Needed: the link between a lead screw's nut and the column that it lifts. The column's thin wall lets the link tilt fore and aft by about 10 mrad under load, and the nut must stay square on its screw all the same.

From the screw's axis, front negative:
- Nut: body 28 in diameter; below the link a flange 48 across and 12 thick, with 6 mm holes on a 38 circle.
- Two shoulder screws, shoulder 5 × 14, thread M4, come up through the flange.
- Mast wall from −34 to −30, with a slot 34 wide and 325 high. Its ends stop the link after 300 of travel.
- Column wall's inner face at −44; two M6 screws at 8 either side.
- A 6 × 3 magnet on the right, 20 ahead of the axis and 5 below mid-height, for switches that begin 29 to the right.
- Sheet guard at +30.
- Force: 1,200 N up, 220 N down.

80 a year.

If I bolted the nut's flange flat to the link, every tilt would bend the screw. So the link only rests on the flange, by a ridge 8 mm wide that runs across the cart; beside it the underside is relieved by 1.5 mm. At 10 mrad the flange's edge needs 24 × 0.01 = 0.24. The bore is 30 for a 28 nut.

The shoulder screws seat 1.5 deep. With the 12 mm flange that makes 13.5 of their 14, so 0.5 mm of play remains. They keep the nut from turning and pull the link when the drive pushes down.

It is milled from 6061 flat bar, which takes good threads. A tongue 30 wide passes the mast's slot with 2 mm at each side and meets the column with two M6 threads. The height of 25 follows from the slot: 325 − 300. The body is 52 wide, which leaves 3 mm between magnet and switches.

The model, in CadQuery:

```python
"""Nut bracket."""

import math
import cadquery as cq

SIDES = (-1, 1)

PITCH = {2: 0.4, 3: 0.5, 4: 0.7, 5: 0.8, 6: 1, 8: 1.25, 10: 1.5}
SHEET = 2
LEAD_IN = 0.5
SCREW_Y = 46
BRACKET_W = 52
BRACKET_H = 25
BRACKET_REAR = 26
TONGUE_W = 30
TONGUE_L = 18
BRACKET_FRONT = SHEET - SCREW_Y
NUT_PCD = 38
BRACKET_SCREW_X = 8
BRACKET_THREAD = 14
NUT_BORE, RIDGE_W, RIDGE_H = 30, 8, 1.5  # the bracket rocks on the nut's flange by a ridge, so that the nut stays square on its screw
NUT_SCREW, SHOULDER_SEAT, NUT_THREAD = (5, 14, 4, 8), (5.2, 1.5), 10  # two shoulder screws keep the nut from turning: shoulder and thread, each with its length
NUT_SEATS = [(0, s * NUT_PCD / 2) for s in SIDES]
BRACKET_TAPS = [(s * BRACKET_SCREW_X, 0) for s in SIDES]
MAGNET, MAGNET_POCKET = (BRACKET_W / 2, -20, -5), (6.1, 3)


def block(xs, ys, zs):
    size = [b - a for a, b in (xs, ys, zs)]
    corner = (xs[0], ys[0], zs[0])
    return cq.Workplane("XY", origin=corner).box(*size, centered=False)


def about(size, middle=0):
    return middle - size / 2, middle + size / 2


def turned(profile):
    """Revolves (radius, height) points about z."""
    return cq.Workplane("XZ").polyline(profile).close().revolve(360, (0, 0, 0), (0, 1, 0))


def tapped(seats, thread, depth):
    """Blind threads; the core drill goes three pitches deeper and leaves its point."""
    core, floor = thread - PITCH[thread], depth + 3 * PITCH[thread]
    point = core / 2 / math.tan(math.radians(59))
    drill = turned([
        (0, 0),
        (thread / 2, 0),
        (thread / 2, -depth),
        (core / 2, -depth),
        (core / 2, -floor),
        (0, -floor - point),
    ]).val()
    return seats.eachpoint(lambda loc: drill.moved(loc), True)


bore, low = NUT_BORE / 2, -BRACKET_H / 2
bracket = block(about(BRACKET_W), (BRACKET_FRONT + TONGUE_L, BRACKET_REAR), about(BRACKET_H))
bracket = bracket.union(block(about(TONGUE_W), (BRACKET_FRONT, 0), about(BRACKET_H)))
for ys in ((-BRACKET_REAR, -RIDGE_W / 2), (RIDGE_W / 2, BRACKET_REAR)):
    bracket = bracket.cut(block(about(BRACKET_W), ys, (low, low + RIDGE_H)))
bracket = bracket.cut(
    turned([(0, low), (bore + LEAD_IN, low), (bore, low + LEAD_IN), (bore, -low), (0, -low)])
)

shoulders = (
    cq.Workplane("YX", origin=(0, 0, low))
    .pushPoints(NUT_SEATS)
    .circle(SHOULDER_SEAT[0] / 2)
    .extrude(-SHOULDER_SEAT[1])
)
nut_taps = cq.Workplane("YX", origin=(0, 0, low + SHOULDER_SEAT[1])).pushPoints(NUT_SEATS)
bracket_taps = cq.Workplane("XZ", origin=(0, BRACKET_FRONT, 0)).pushPoints(BRACKET_TAPS)
magnet = cq.Workplane("YZ", origin=MAGNET).circle(MAGNET_POCKET[0] / 2).extrude(-MAGNET_POCKET[1])

bracket = (
    bracket.cut(shoulders)
    .cut(tapped(nut_taps, NUT_SCREW[2], NUT_THREAD))
    .cut(tapped(bracket_taps, 6, BRACKET_THREAD))
    .cut(magnet)
)

result = bracket
```
